- Joins one pushed-in wire to a copper busbar in a panel distribution block, and carries the spring leaves that press on the wire.
- Datums: the wire's axis, and the plane of the bar's finger ends, square to it.
- Finger ends: 3 x 6 mm. Toward the springs, centres at 10.85, 5.25 or -0.35 mm, 3 mm side that way; or at 1.5 mm and 0.5 mm sideways, 6 mm side that way. One shape must suit all four.
- Two nested leaves, 0.6 and 0.5 mm: flat backs 13.7 mm from the axis, from 3 mm up, with 4.6 mm holes 7 mm up. The free edge needs a stop 3 mm beyond the axis, about 9.5 mm up.
- Wires: 1.5 to 16 mm², 63 A, 100 N pull, about 43 N clamping (estimate).
- Room: 15.25 mm to the spring side, 4.95 mm beyond, 8.5 mm wide, 13.1 mm high.
- Indoors, 40 °C; 990,000 a year.

The leaves need one wall and the wire another, so the part is a copper U and the clamping force closes within it. At 990,000 a year it is stamped in a progressive die, then laser-welded to its finger and tinned.

- **Strip, 1.5 x 8 mm:** 63 A over 12 mm² is 5.3 A/mm². Clamping bends the floor to about 43 x 9.25/3 = 133 MPa. In 1 mm strip it would be about 306 MPa, too near yield for hard copper. The 1.5 mm floor holds only if it stays hard beside the weld: annealed copper yields at about 60 MPa. So the weld must be a narrow seam well inside the finger's outline, and the floor at the finger's edges must still measure at least 80 HV after welding. The wire pull adds to this and is to be tested.
- **Bends, 1.5 mm inside:** they leave 14.1 mm of flat floor, which takes all four finger positions to within 0.15 mm. They end 3 mm up, where the leaves start.
- **Collar, 4.5 mm:** it passes through both leaves and is flared to 5.1 mm over their holes. Its 3.3 mm bore is in the spring wall, outside the current's path. The collar must stand 1.4 mm high before flaring, which takes 10.3 mm³ of copper; the bore, drawn from a 1.4 mm pilot hole, frees 10.5 mm³. With a 3 mm bore the collar would take 12.4 mm³, and the bore would free 10.6 mm³ at most.
- **Rib, 5 x 2 mm:** embossed 0.4 mm inward, it stops the leaf and gives the wire a definite bearing.

CAD program (CadQuery, mm):

```python
"""Outlet contact. A copper U: the springs sit on a flared collar of one wall and press the wire on a rib of the other

The wire's axis is the z axis, and the springs are toward -x. The bar's finger ends lie at z = SEAM = 20, not at 0.
"""

import cadquery as cq

RIB = 1.2
PLAY = 0.1
BAR_Z = (6, 18)
LINER_T = 0.8
DECK = BAR_Z[1] + LINER_T
SEAM = DECK + RIB
CONTACT_X, CONTACT_W, CONTACT_T, CONTACT_R, CONTACT_TOP = (-15.2, 4.9), 8, 1.5, 1.5, 33
BEAD, BEAD_H, BEAD_Z = (5, 2), 0.4, 30  # the rib on which the wire is pressed
COLLAR_D, COLLAR_H, COLLAR_Z, FLARE = (3.3, 4.5), 1.4, 27, (5.1, 0.3)  # drawn from a 1.4 mm pilot hole, which frees enough copper
SPRING_T = (0.6, 0.5)


def rounded_block(inset, radius):
    """Block inset from the outside of the U, open to its top, with round lower corners."""
    length = CONTACT_X[1] - CONTACT_X[0] - 2 * inset
    return (
        cq.Workplane("XY", origin=(sum(CONTACT_X) / 2, 0, SEAM + inset))
        .box(length, CONTACT_W, CONTACT_TOP - SEAM - inset, centered=(True, True, False))
        .edges("|Y and <Z")
        .fillet(radius)
    )


def bead(x):
    """Tapered rib that rises from x towards the inside of the U."""
    return (
        cq.Workplane(cq.Plane((x, 0, BEAD_Z), (0, 1, 0), (-1, 0, 0)))
        .rect(BEAD[0] + 2 * BEAD_H, BEAD[1] + 2 * BEAD_H)
        .extrude(BEAD_H, taper=45)
    )


staked = True

contact = rounded_block(0, CONTACT_R + CONTACT_T).cut(rounded_block(CONTACT_T, CONTACT_R))
contact = contact.union(bead(CONTACT_X[1] - CONTACT_T)).cut(bead(CONTACT_X[1]))

wall, stack = cq.Workplane("YZ", origin=(CONTACT_X[0], 0, COLLAR_Z)), sum(SPRING_T)
steps = [(CONTACT_T, COLLAR_D[1], stack), (CONTACT_T + stack, *FLARE)] if staked else [(CONTACT_T, COLLAR_D[1], COLLAR_H)]
for start, diameter, height in steps:
    contact = contact.union(wall.workplane(offset=start).circle(diameter / 2).extrude(height))
contact = contact.cut(wall.circle(COLLAR_D[0] / 2).extrude(CONTACT_T + COLLAR_H))
if staked:
    flare = cq.Solid.makeCone(
        COLLAR_D[0] / 2,
        (COLLAR_D[1] + PLAY) / 2,
        FLARE[1],
        pnt=cq.Vector(CONTACT_X[0] + CONTACT_T + stack, 0, COLLAR_Z),
        dir=cq.Vector(1, 0, 0),
    )
    contact = contact.cut(cq.Workplane(obj=flare))

result = contact
```
